Balls of 74 mm wedge into arches in the neck of a launcher's hopper, 215 x 284 mm inside, just above a slowly turning feed disc. This part rides on the disc and breaks the arches. 3,000 a year; outdoor air.

Measured from the disc's axis and the top of its plate, along one arm of the disc:

- A fixing boss 8.6 mm across and 2.4 mm high stands 32 mm from the axis, with a 4.2 mm screw and a 15 mm washer.
- Between 18 and 24 mm from the axis, on the boss's side, two lugs leave a 2.7 mm channel, 6 mm beside the arm's middle line.
- It should reach about one ball above the plate, and yield to a wedged ball without damaging it.
- When the hopper is folded, its walls come down to about 22 mm over the plate and stay there for months.

It must stand up in use and lie down in storage, which is a torsion spring's job, so I bend it from one length of wire. 301 stainless, 2.5 mm, fits the 2.7 mm channel, and stress relief after bending helps it keep its shape.

An eye goes round the boss, 0.1 mm prouder than it, so the washer pinches the wire. A 32 mm foot runs through the channel, which stops it turning on its screw. Then come seven turns and a sixth, of 9 mm mean radius. The coil is 20.5 mm high and stays under the folded walls. The leg is 94 mm long and leans 30° from upright; with its end eye it reaches about 97 mm.

Pressed flat, the leg turns 60°. That takes about 0.8 N m, or 9 N at the tip, and the wire sees some 600 MPa with the coil's curvature, modest for spring-hard stainless. The end eye keeps a cut wire end away from the balls.

The part in CadQuery (millimetres):

```python
"""Agitator. A spring tine that turns with the disc and breaks the bridges that balls build in the neck. It gives way to a wedged ball, and lies down under the folded walls.."""

import math

import cadquery as cq

AGITATOR_WIRE, AGITATOR_COIL, AGITATOR_EYE = 2.5, (9, 7, 2.8), (6, 290)  # coil: radius, whole turns, pitch; the eye at each end: radius, angle
AGITATOR_FOOT = 32
AGITATOR_LEG = 94
AGITATOR_LEAN = 30

(radius, turns, pitch), (eye_r, eye_angle), rise = AGITATOR_COIL, AGITATOR_EYE, 90 - AGITATOR_LEAN
side_view = cq.Plane(origin=(0, eye_r, radius + AGITATOR_WIRE / 2), xDir=(0, 0, -1), normal=(0, -1, 0))
helix = cq.Wire.makeHelix(pitch, pitch * (turns + rise / 360), radius)
coil = helix.moved(cq.Location(side_view)).Edges()[0]
back = cq.Vector(-1, 0, 0)
along = cq.Vector(math.cos(math.radians(rise)), 0, math.sin(math.radians(rise)))


def eye_point(end, outward, inward, angle):
    """The point of an eye at an angle from the end of its straight wire."""
    a = math.radians(angle)
    return end + inward * (eye_r * (1 - math.cos(a))) + outward * (eye_r * math.sin(a))


foot_end = coil.startPoint() + back * AGITATOR_FOOT
leg_end = coil.endPoint() + along * AGITATOR_LEG
foot_mid, foot_tip = [eye_point(foot_end, back, side_view.zDir, a) for a in (eye_angle / 2, eye_angle)]
leg_mid, leg_tip = [eye_point(leg_end, along, side_view.zDir.cross(along), a) for a in (eye_angle / 2, eye_angle)]

foot_eye = cq.Edge.makeThreePointArc(foot_tip, foot_mid, foot_end)
wire = cq.Wire.assembleEdges(
    [
        foot_eye,
        cq.Edge.makeLine(foot_end, coil.startPoint()),
        coil,
        cq.Edge.makeLine(coil.endPoint(), leg_end),
        cq.Edge.makeThreePointArc(leg_end, leg_mid, leg_tip),
    ]
)

agitator = (
    cq.Workplane(cq.Plane(origin=foot_tip, normal=foot_eye.tangentAt(0)))
    .circle(AGITATOR_WIRE / 2)
    .sweep(wire, transition="transformed")
)

result = agitator
```
